Both swivels of a water cannon turn about a hollow shaft with a 50 mm waterway, so 1,600 are needed a year. From its outer flange face it meets a 62.9 mm spigot 3 mm deep with a 55 x 2 mm face O-ring, four M8 screws on an 86 mm circle at 45 degrees, 6 mm pins on a 76 mm circle (a dowel at 150 degrees, stops at 110, 266 and 343), and M5 switch screws 4 mm up, seated 48.4 mm from the axis at 34, 59, 161, 215 and 294 degrees; further up come a housing face at 11 mm with a 64 mm dust ring, a 60 mm bearing at 17 to 27, a 59.9 mm wheel bore to 45.5 with an 8 x 5 x 18 mm key and a 60 mm circlip, a 55 mm bearing at 60 to 69, and 55 mm water O-rings at 73 and 80.4. It carries 58 N m and 2.9 kN of thrust, wet.

O-rings run on this shaft in water, so it is 304. A 98 mm flange beside a 55 mm nose would waste much bar, so it is investment cast and then turned all over.

The diameters step down toward the nose: 59.98 mm for the first bearing, 59.93 for the wheel's press fit, 59.7 beyond it, and 54.98 for the nose. The first bearing therefore slides over the wheel's seat freely. The circlip's groove is 57 mm across, and 2.9 kN on its shoulder, 237 mm² without the keyseat's gap, is 12 MPa.

The keyseat is open toward the nose, so the key drops in from that end. Its floor lies 27.6 mm from the axis, just outside the nose's 27.49 mm radius, so the cutter never touches the sealing surface. At 58 N m the key presses on its seat with about 97 MPa.

The flange is 8 mm thick. It has every pin and switch hole drilled, so one piece serves either swivel.

The model, in FreeCAD:

```python
"""Spindle. z = 0 is 40 mm above the outer flange face, and z points toward the nose. Angles run from x, where the key lies, anticlockwise as seen from the nose."""

import FreeCAD as App
import Part
from FreeCAD import Vector
from math import cos, radians, sin

WATERWAY = 50
CH = 0.5  # lead-ins and broken edges
JOURNAL_PLAY = 0.02
PITCH = {3: 0.5, 4: 0.7, 5: 0.8, 6: 1, 8: 1.25}
WHEEL_FACE = 11
RING_D, RING_Z0, RING_Z1 = 98, -40, -32
SPIGOT_D, SPIGOT_DEPTH = 63, 3
SEAT_Z = RING_Z0 + SPIGOT_DEPTH
RING_PCD = 86  # four M8, tightened to 6 N m only: they draw the flange onto the spigot, across a gap, and a dowel takes the torque
PIN_D = 6
PIN_PRESS = 0.02
PIN_PCD = 76
DOWEL_ANGLE = 150
STOP_PINS = ((110,), (266, 343))  # the holes of the spindle's flange that take a stop pin, for pan and for tilt
STRIKER_Z = (RING_Z0 + RING_Z1) / 2
STRIKER_HOLES = (34, 59, 161, 215, 294)
STRIKER_FLAT = 48.4
STRIKER_THREAD = 7.5
FACE_GROOVE = (27.2, 29.9, 1.5)  # radii and depth for O-ring 55 x 2
COLLAR_D = 64
MAIN_BEARING, MAIN_Z = (60, 78, 10), -23  # 6812
NOSE_BEARING, NOSE_Z = (55, 72, 9), 20  # 6811
WHEEL_Z = MAIN_Z + MAIN_BEARING[2]
WHEEL_BORE = 59.9
WHEEL_PRESS = 0.03
WHEEL_PILOT = 59.7
CLIP, CLIP_GROOVE_W, CLIP_Z = (57, 2, 5.8, 7.4), 2.15, WHEEL_FACE / 2  # DIN 471 60 x 2: groove, thickness, back and lugs
NOSE_END = 44.5
KEY_W, KEY_H, KEY_L, KEY_Z, KEY_SEAT = 8, 5, 18, -3.8, 27.6  # DIN 6885-3; its seat is open toward the nose
AXIS = Vector(0, 0, 1)


def around(diameter, count, start=0):
    """Points evenly spaced on a circle."""
    return [(diameter / 2 * cos(radians(start + 360 * k / count)), diameter / 2 * sin(radians(start + 360 * k / count))) for k in range(count)]


RING_HOLES = around(RING_PCD, 4, 45)
(DOWEL,) = around(PIN_PCD, 1, DOWEL_ANGLE)
STOP_HOLES = [[around(PIN_PCD, 1, a)[0] for a in angles] for angles in STOP_PINS]


def turned(points):
    """A turned solid; its corners are (radius, z)."""
    corners = [Vector(r, 0, z) for r, z in points]
    profile = Part.Face(Part.makePolygon(corners + corners[:1]))
    return profile.revolve(Vector(0, 0, 0), AXIS, 360)


def drill(diameter, depth, origin, way):
    """A hole that starts at origin and runs along way."""
    return Part.makeCylinder(diameter / 2, depth, origin, way)


def core_depth(size, depth):
    return depth + 1.6 * PITCH[size]


def tap(size, depth, origin, way):
    """A blind thread, and the core hole under it."""
    return [drill(size, depth, origin, way), drill(size - PITCH[size], core_depth(size, depth), origin, way)]


SEAT_R, NOSE_R = (MAIN_BEARING[0] - JOURNAL_PLAY) / 2, (NOSE_BEARING[0] - JOURNAL_PLAY) / 2
WHEEL_SEAT_R, PILOT_R = (WHEEL_BORE + WHEEL_PRESS) / 2, WHEEL_PILOT / 2
CLIP_GROOVE = (CLIP_Z - 0.1, CLIP_Z - 0.1 + CLIP_GROOVE_W)
SHAFT = [(NOSE_R - 0.7, NOSE_END), (NOSE_R, NOSE_END - 2), (NOSE_R, NOSE_Z), (PILOT_R - 1.2, NOSE_Z), (PILOT_R, NOSE_Z - 2),
         (PILOT_R, CLIP_GROOVE[1]), (CLIP[0] / 2, CLIP_GROOVE[1]), (CLIP[0] / 2, CLIP_GROOVE[0]), (PILOT_R, CLIP_GROOVE[0]),
         (WHEEL_SEAT_R, CLIP_GROOVE[0] - 1), (WHEEL_SEAT_R, WHEEL_Z), (SEAT_R, WHEEL_Z - CH),
         (SEAT_R, MAIN_Z), (COLLAR_D / 2 - CH, MAIN_Z), (COLLAR_D / 2, MAIN_Z - 1.2), (COLLAR_D / 2, RING_Z1),
         (0, RING_Z1), (0, NOSE_END)]
RING = [(RING_D / 2 - CH, RING_Z1), (RING_D / 2, RING_Z1 - CH), (RING_D / 2, RING_Z0 + CH), (RING_D / 2 - CH, RING_Z0),
        (0, RING_Z0), (0, RING_Z1)]
SPINDLE_INSIDE = [(SPIGOT_D / 2 + CH, RING_Z0), (SPIGOT_D / 2, RING_Z0 + CH), (SPIGOT_D / 2, SEAT_Z),
                  (FACE_GROOVE[1], SEAT_Z), (FACE_GROOVE[1], SEAT_Z + FACE_GROOVE[2]),
                  (FACE_GROOVE[0], SEAT_Z + FACE_GROOVE[2]), (FACE_GROOVE[0], SEAT_Z),
                  (WATERWAY / 2, SEAT_Z), (WATERWAY / 2, NOSE_END), (0, NOSE_END), (0, RING_Z0)]

# the ring's seam lies where a striker flat removes it
ring = turned(RING).rotated(Vector(0, 0, 0), AXIS, STRIKER_HOLES[0])
spindle = turned(SHAFT).fuse(ring).removeSplitter()
collar_foot = [e for e in spindle.Edges
               if isinstance(e.Curve, Part.Circle)
               and abs(e.Curve.Radius - COLLAR_D / 2) < 1e-4
               and abs(e.Curve.Center.z - RING_Z1) < 1e-4]
spindle = spindle.makeFillet(1, collar_foot)
spindle = spindle.cut(turned(SPINDLE_INSIDE))

# holes through the ring
holes = [drill(8, RING_Z1 - RING_Z0, Vector(x, y, RING_Z0), AXIS) for x, y in RING_HOLES]
holes += [drill(PIN_D - PIN_PRESS, RING_Z1 - RING_Z0, Vector(x, y, RING_Z0), AXIS) for x, y in sum(STOP_HOLES, []) + [DOWEL]]
spindle = spindle.cut(holes)

# key seat
key_end = KEY_Z - KEY_L / 2
left, right = Vector(KEY_SEAT, -KEY_W / 2, key_end + KEY_W / 2), Vector(KEY_SEAT, KEY_W / 2, key_end + KEY_W / 2)
sides = Part.makePolygon([right, Vector(KEY_SEAT, KEY_W / 2, NOSE_END), Vector(KEY_SEAT, -KEY_W / 2, NOSE_END), left])
end = Part.Arc(left, Vector(KEY_SEAT, 0, key_end), right).toShape()
key_seat = Part.Face(Part.Wire(sides.Edges + [end])).extrude(Vector(KEY_H, 0, 0))
spindle = spindle.cut(key_seat)

# striker flats and their threads
flat = Part.makeBox(2, 20, 20, Vector(STRIKER_FLAT, -10, STRIKER_Z - 10))
thread = tap(5, STRIKER_THREAD, Vector(STRIKER_FLAT, 0, STRIKER_Z), Vector(-1, 0, 0))
for a in STRIKER_HOLES:
    for tool in [flat] + thread:
        spindle = spindle.cut(tool.rotated(Vector(0, 0, 0), AXIS, a))

result = spindle
Part.show(result)
```
